Grease has to get from a nipple under a gearbox floor to the slots of a wheel that turns above it. Annual need: 60.

Heights are from the floor's upper face.
- Floor hole: 10 mm, from 0 down to -7.5 mm. Below that is a 12 mm wide pocket, 3.5 mm deep, for the nipple.
- Nipple: M6 x 1, thread 5.5 mm long, passage 2 mm.
- Wheel: underside at 24 mm. Whenever it rests, a slot 8.4 mm wide stands centred over the hole.
- The part goes in from above. It must hold against the push of a hand grease gun from below, and no grease may leak past it.
- It isn't loaded otherwise.

I turn the pipe in one piece from free-cutting bar, since drilling and threading are most of the work.

The foot is 10.03 mm, so the 10 mm hole grips it over 7 mm. This press fit both seals and takes the gun's push, which acts upward, away from the collar. The 12 mm collar on the floor only sets the depth when the pipe is pressed in.

The M6 thread is 7 mm deep for a nipple of 5.5 mm, and leaves a 2 mm wall in the foot. Above it a 3 mm bore, wider than the nipple's passage, leads to the top.

The tube is 6 mm outside, narrower than the slot, and ends at 23 mm. That leaves 1 mm to the turning wheel, and the grease goes up into the slot.

CAD program (OpenSCAD, mm):

```openscad
// Grease pipe. Its collar stands on the base's floor; the nipple is screwed into its foot.

$fn = 96;

lead_in = 0.5;
upper_bearing = [12, 16, 10];  // needle cup HK1210
thrust_washer = [8.1, 21, 1];  // AS0821
nipple_thread = [6, 1];
base_z = 2;
floor_t = 9;
floor_z = base_z + floor_t;
post_recess = 2;
post_z = floor_z - post_recess;
nipple_bay_h = 3.5;
pipe_gap = 1;
pipe_d = 6;
pipe_bore = 3;
pipe_foot_d = 10;
pipe_collar_d = 12;
pipe_collar_h = 4;
pipe_fit = 0.03;    // the pipe's foot over its hole
pipe_thread_l = 7;  // the thread in that foot
gear_w = 7;
gear_z = post_z + thrust_washer[2];
crank_t = 6.5;
end_play = 0.25;
bridge_z = gear_z + gear_w + end_play;
bridge_h = bridge_z + upper_bearing[2] - floor_z;
crank_z = floor_z + bridge_h + end_play;
wheel_gap = 1;  // outlasts the width tolerance and the play of both main bearings
wheel_z = crank_z + crank_t + wheel_gap;

foot = nipple_bay_h - floor_z;
foot_r = (pipe_foot_d + pipe_fit) / 2;
top = wheel_z - pipe_gap - floor_z;
thread_r = nipple_thread[0] / 2;
core_r = (nipple_thread[0] - nipple_thread[1]) / 2;
thread_end = foot + pipe_thread_l;

module pipe() {
    rotate_extrude()
        polygon([
            [thread_r, foot],
            [foot_r - lead_in, foot],
            [foot_r, foot + lead_in],
            [foot_r, 0],
            [pipe_collar_d / 2, 0],
            [pipe_collar_d / 2, pipe_collar_h],
            [pipe_d / 2, pipe_collar_h],
            [pipe_d / 2, top - lead_in],
            [pipe_d / 2 - lead_in, top],
            [pipe_bore / 2, top],
            [pipe_bore / 2, thread_end + 2],
            [core_r, thread_end + 2],
            [core_r, thread_end],
            [thread_r, thread_end]
        ]);
}

pipe();
```
